Two ball bearings in the handle of a therapy robot are clamped along a spindle. Something must keep their inner rings apart.

- Bearings: 10 mm bore, inner ring 12.9 outside, outer ring 19 outside. Their facing sides are 49 mm apart.
- The upper outer ring rests against a step in the sleeve. The lower one stands 0.2 mm clear of its step, so that clamping the inner rings loads no balls. The bore between the steps is Ø17 next to each bearing.
- Spindle: Ø9.99. It is pushed through from above after both bearings are in, so the piece must already lie near the axis by then.
- An M8 nut clamps the inner rings and this piece together.
- The sleeve and outer rings turn round it and must not rub.
- 20 a year.

The clamping force must pass through the inner rings only. Each end therefore has a nose, Ø12.8 × 1 mm, just inside the 12.9 mm ring, so the outer ring stays free.

Between the noses the body widens to Ø16.2. In the Ø17 bore that leaves 0.4 mm a side. Before the spindle arrives, the piece can drop no further than that, and the lead-in at its mouth still catches the spindle. Once clamped on the spindle it turns clear of the sleeve.

The bore is Ø10.1 with a 0.4 mm lead-in at both ends, so the piece goes in either way round. The length is 49 mm, and its end faces must be square and parallel, or the rings would tilt. Turning from 6061 aluminium gives that, and the metal does not creep under the nut.

CAD program (CadQuery, mm):

```python
"""Handle spacer."""

import cadquery as cq

LEAD_IN = 0.4
END_GAP = 0.5
ELBOW_BEARING = (8, 10.6, 16, 5)  # 688: bore, inner ring, outside, width
HANDLE_BEARING = (10, 12.9, 19, 5)  # 6800
SPACER_PLAY = 0.1
SEAT_LIP, LIP_PLAY = 1, 0.4  # the step under an outer ring, and the spacer's room in it, a side
BLOCK_H = 26
EDGE = 1
UPPER_Z = (69, 128)


def turned(profile):
    """A half section of (diameter, z) points, revolved about z."""
    return (
        cq.Workplane("XZ")
        .polyline([(d / 2, z) for d, z in profile])
        .close()
        .revolve(360, (0, 0, 0), (0, 1, 0))
    )


def ring_seat(bearing):
    """The diameter of a face that bears on the inner ring alone."""
    return bearing[1] - SPACER_PLAY


SPACERS = {"elbow": (ELBOW_BEARING, BLOCK_H), "handle": (HANDLE_BEARING, UPPER_Z[1] - UPPER_Z[0])}


def spacer_outline(which):
    """Its ends bear on the inner rings; its middle keeps it centred in the bore until the spindle comes."""
    bearing, width = SPACERS[which]
    length, nose, d = width - 2 * bearing[3], ring_seat(bearing), bearing[2] - 2 * (SEAT_LIP + LIP_PLAY)
    end = [(nose, 0), (nose, EDGE), (d - 2 * END_GAP, EDGE), (d, EDGE + END_GAP)]
    return end + [(d, length - z) for d, z in end[::-1]]


which = "handle"

outline, d = spacer_outline(which), SPACERS[which][0][0] + SPACER_PLAY
length = outline[-1][1]
spacer = (
    turned([(0, 0), *outline, (0, length)])
    .faces(">Z")
    .workplane(origin=(0, 0, length))
    .hole(d)
    .edges("%CIRCLE")
    .edges(cq.selectors.RadiusNthSelector(0))
    .chamfer(LEAD_IN)
)

result = spacer
```
